One side of an outdoor charger (IP54, -25 to +40 °C, 1,500 a year) needs a panel that carries a car socket against 100 N of plug force, with braces behind it, bolted to M5 studs that are welded to its back 84 mm above and below the socket. Heights are from the ground: it stands before 2 mm of foam in post grooves 4.1 mm wide and 7 mm deep, 152 mm apart at their mouths, rests at 13 mm on spacers over M5 threads 45 mm either side of its middle and 14 mm behind its face, and presses into a sponge strip whose underside is at 1,287 mm; going down, it passes screw heads 5.5 mm in from the left mouth, 18 mm behind the face. The socket's 58.2 mm barrel, with a flat 22.1 mm above centre, sits at 950 mm among four 3.5 mm screws on a 53 mm square, and on a 109 mm circle lie 16 light pipes of 3.6 mm, the first level with the centre, and four 4.2 mm standoffs, 33.75° from level; an M10 photocell goes 30 mm right at 1,224 mm, and an M5 earth stud at 29 mm.

Laser cutting and one fold make this panel without dies, which suits 1,500 a year. It is 2 mm 5052-H32, powder coated for the street.

- **Edges:** the sheet is 164 mm wide, so it laps 6 mm into each groove and leaves 1 mm for play. Its top at 1,288 mm presses 1 mm into the sponge.
- **Foot:** a flange runs 22 mm inward and takes two screws inside the column, so none shows. Its corners taper by 9 mm to pass the screw heads.
- **Socket:** the opening is 59 mm across, 0.4 mm clear of the barrel all round. 100 N in the middle of the 168 mm between braces gives 4.2 N m. Beside the opening and two light holes 96 mm of sheet is left, or 64 mm³, so the stress is about 66 MPa.
- **Small holes:** 4.5 mm for screws and light pipes, 10.4 mm for the photocell.

CAD program (FreeCAD, mm):

```python
"""Photocell fascia, drawn as seen from outside: x runs right from its middle, y up from the ground, z outward from its face."""

import math
import FreeCAD as App
import Part
from FreeCAD import Vector

SHEET = 2  # of the aluminium panels; all sheet is bent on a radius of its thickness
CLEAR = {3: 3.4, 3.5: 3.9, 4: 4.5, 5: 5.5, 6: 6.6, 12: 14}  # clearance holes by thread
MAT_T = 3
BASE_T = 8
FOOT_Z = MAT_T + BASE_T
POST_X = 76
POST_TOP = 1290
PANEL_LAP = 6
PANEL_GAP = 0.5
FOOT_FLANGE, FOOT_TAPER, FOOT_SCREW_IN, FOOT_SCREW_PITCH = 22, 9, 14, 90
GASKET_FITTED = 2
FOOT_END = 1.5
PANEL_Z, PANEL_TOP = FOOT_Z + GASKET_FITTED, POST_TOP - GASKET_FITTED
PHOTOCELL = (30, 1224)
PHOTOCELL_D = 10
PANEL_EARTH = (0, 29)
SOCKET_Z = 950
WELL_D = 51.8
WELL_FLAT = 18.9
SOCKET_WALL = 3
SOCKET_SCREW_PITCH = (53, 53)
LIGHTS = 16
RING_D = 109
STANDOFF_D = 4.2


def corners(pitch, at=(0, 0)):
    return [(at[0] + i * pitch[0] / 2, at[1] + k * pitch[1] / 2) for k in (-1, 1) for i in (-1, 1)]


def pair(pitch, y=0):
    return [(-pitch / 2, y), (pitch / 2, y)]


def polar(r, angle):
    return r * math.cos(math.radians(angle)), r * math.sin(math.radians(angle))


LIGHT_POINTS = [polar(RING_D / 2, k * 360 / LIGHTS) for k in range(LIGHTS)]
RING_SCREWS = corners(polar(RING_D, 1.5 * 360 / LIGHTS))


def flange(middle, outward, length, t, tip):
    """Bend and leg on a sheet that lies from z = -t to 0. The bend starts at middle and runs outward (degrees); the leg ends at z = tip."""
    out = Vector(*polar(1, outward), 0)
    along = out.cross(Vector(0, 0, 1))
    centre = t if tip > 0 else -2 * t
    side = -1 if tip > 0 else 1  # of the bend's centre on which the sheet lies

    def point(u, z):
        return Vector(middle[0], middle[1], z) + out * u - along * (length / 2)

    def bend_arc(r, start, end):
        ends = [polar(r, a) for a in (start, (start + end) / 2, end)]
        return Part.Arc(*[point(u, centre + side * v) for u, v in ends]).toShape()

    profile = Part.Wire([
        bend_arc(2 * t, 90, 0),
        Part.LineSegment(point(2 * t, centre), point(2 * t, tip)).toShape(),
        Part.LineSegment(point(2 * t, tip), point(t, tip)).toShape(),
        Part.LineSegment(point(t, tip), point(t, centre)).toShape(),
        bend_arc(t, 0, 90),
        Part.LineSegment(point(0, centre + side * t), point(0, centre + side * 2 * t)).toShape(),
    ])
    return Part.Face(profile).extrude(along * length)


def discs(points, d):
    """Round holes, to be taken from a sheet."""
    return [Part.makeCylinder(d / 2, 3 * SHEET, Vector(x, y, -2 * SHEET)) for x, y in points]


def flatted(d, flat, z=0):
    """A circle with a flat at y = flat (below the middle if negative), at height z."""
    x = math.sqrt((d / 2) ** 2 - flat ** 2)
    start, end = Vector(-x, flat, z), Vector(x, flat, z)
    arc = Part.Arc(start, Vector(0, -math.copysign(d / 2, flat), z), end)
    return Part.Face(Part.Wire([arc.toShape(), Part.LineSegment(end, start).toShape()]))


def panel(seen):
    """A sheet that stands in the grooves of two posts, seen apart, with a foot flange that bolts to the base plate over a gasket."""
    bend, half = PANEL_Z + 2 * SHEET, seen / 2 - FOOT_END
    sheet = Part.makeBox(seen + 2 * PANEL_LAP, PANEL_TOP - bend - PANEL_GAP, SHEET,
                         Vector(-seen / 2 - PANEL_LAP, bend + PANEL_GAP, -SHEET))
    strip = Part.makeBox(2 * half, PANEL_GAP, SHEET, Vector(-half, bend, -SHEET))
    foot = flange((0, bend), -90, 2 * half, SHEET, -FOOT_FLANGE)
    sheet = sheet.fuse(strip).fuse(foot).removeSplitter()

    cuts = []
    for i in (-1, 1):  # the flange tapers, to pass the screw heads on its way down
        y = PANEL_Z - SHEET
        taper = Part.makePolygon([
            Vector(i * half, y, -3 * SHEET),
            Vector(i * (half - FOOT_TAPER), y, -FOOT_FLANGE),
            Vector(i * half, y, -FOOT_FLANGE),
            Vector(i * half, y, -3 * SHEET),
        ])
        cuts.append(Part.Face(taper).extrude(Vector(0, 3 * SHEET, 0)))
    for x, _ in pair(FOOT_SCREW_PITCH):
        cuts.append(Part.makeCylinder(CLEAR[6] / 2, 4 * SHEET,
                                      Vector(x, PANEL_Z - 2 * SHEET, -FOOT_SCREW_IN), Vector(0, 1, 0)))
    return sheet.cut(cuts)


def make_fascia():
    well = flatted(WELL_D + 2 * SOCKET_WALL + 1.2, WELL_FLAT + SOCKET_WALL + 0.6, -2 * SHEET)
    socket = [well.extrude(Vector(0, 0, 3 * SHEET))]
    socket += discs(corners(SOCKET_SCREW_PITCH) + LIGHT_POINTS, CLEAR[4])
    socket += discs(RING_SCREWS, STANDOFF_D)
    cuts = [s.translated(Vector(0, SOCKET_Z, 0)) for s in socket]
    cuts += discs([PANEL_EARTH], 5)
    return panel(2 * POST_X).cut(cuts)


fascia = make_fascia().cut(discs([PHOTOCELL], PHOTOCELL_D + 0.4))

result = fascia
Part.show(result)
```
